Design the fixed half of a screw clamp for control wires up to 2.5 mm². It carries 12 mA. Datum: top of the circuit board, on the clamp's axis; mm.

- Board: 1.6 thick, hole 6.3; the piece is dip soldered into it.
- Earthed metal lies 9.6 below datum; keep 2.5 away.
- A plastic floor lies from 1.9 to 3.4 above datum. Its opening is 10.3 x 9.3, with corners cut by a 12.3 circle. Air must escape through it while resin rises to 2.9. Wires must clear the floor.
- Screw: M4 x 0.7 with a captive plate. Closed, it reaches 6.3 below the clamping face. Five turns out, it must still hold.

Tightening torque is 1.2 N m, after the resin has cured. Neither solder nor resin may reach the thread. Each relay has two, so 400,000 a year.

Brass solders well once tinned, takes a thread and is ductile enough for cold heading, which suits 400,000 a year. Head and collar together use about 2.2 shank diameters of wire.

The 6 mm shank goes 6.5 mm down, through the board, and stops 3.1 mm short of the earthed metal. A collar 7 mm across and 1.8 high stands on the board. Above it the head, trimmed to 9.5 x 8.5 mm, leaves 0.4 mm in the floor's opening for air. Its top is 1.4 mm above the floor, so wires lie clear.

The collar is knurled. In the resin it takes the torque at 1,200 / (3.5 x 40) = 9 MPa, and the head's flats help.

The hole is blind, with 0.8 mm of brass left under the drill point, so nothing gets in from below. It is tapped 7.4 mm deep for a screw that reaches 6.3. Five turns out, 2.8 mm of thread still holds.

The part in FreeCAD (millimetres):

```python
"""Input terminal. It is soldered into the open board, whose top is z = 0; the head's flats and the knurled collar pass the torque to housing and resin."""

import FreeCAD as App
import Part
from FreeCAD import Vector
from math import radians, tan

thread, pitch = 4, 0.7
shank, shank_l = 6, 6.5
tap_depth, drill_depth = 7.4, 9.5
head_d, head_w = 11.5, 9.5
POST_HEAD_L, POST_HEAD_H = 8.5, 3
COLLAR_STEP, COLLAR_H = 0.5, 1.8  # it stands on the board; its knurl is drawn plain
POST_CHAMFER, DRILL_POINT, TAP_LEAD = 0.4, 118, 0.2
POST_H = COLLAR_H + POST_HEAD_H

tapped = True

head = Part.makeCylinder(head_d / 2, POST_HEAD_H, Vector(0, 0, COLLAR_H))
head = head.common(Part.makeBox(head_w, POST_HEAD_L, POST_HEAD_H,
                                Vector(-head_w / 2, -POST_HEAD_L / 2, COLLAR_H)))
collar = Part.makeCylinder(shank / 2 + COLLAR_STEP, COLLAR_H)
pin = Part.makeCylinder(shank / 2, shank_l, Vector(0, 0, -shank_l))
bottom_edge = min(pin.Edges, key=lambda e: e.CenterOfMass.z)
pin = pin.makeChamfer(POST_CHAMFER, [bottom_edge])
post = head.multiFuse([collar, pin]).removeSplitter()

if tapped:  # blind, so that no solder or resin gets in
    core_r = (thread - pitch) / 2
    point_h = core_r / tan(radians(DRILL_POINT / 2))
    post = post.cut(Part.makeCylinder(thread / 2, tap_depth, Vector(0, 0, POST_H - tap_depth)))
    post = post.cut(Part.makeCone(thread / 2, thread / 2 + TAP_LEAD, TAP_LEAD, Vector(0, 0, POST_H - TAP_LEAD)))
    post = post.cut(Part.makeCylinder(core_r, drill_depth, Vector(0, 0, POST_H - drill_depth)))
    post = post.cut(Part.makeCone(0, core_r, point_h, Vector(0, 0, POST_H - drill_depth - point_h)))

result = post.removeSplitter()
Part.show(result)
```
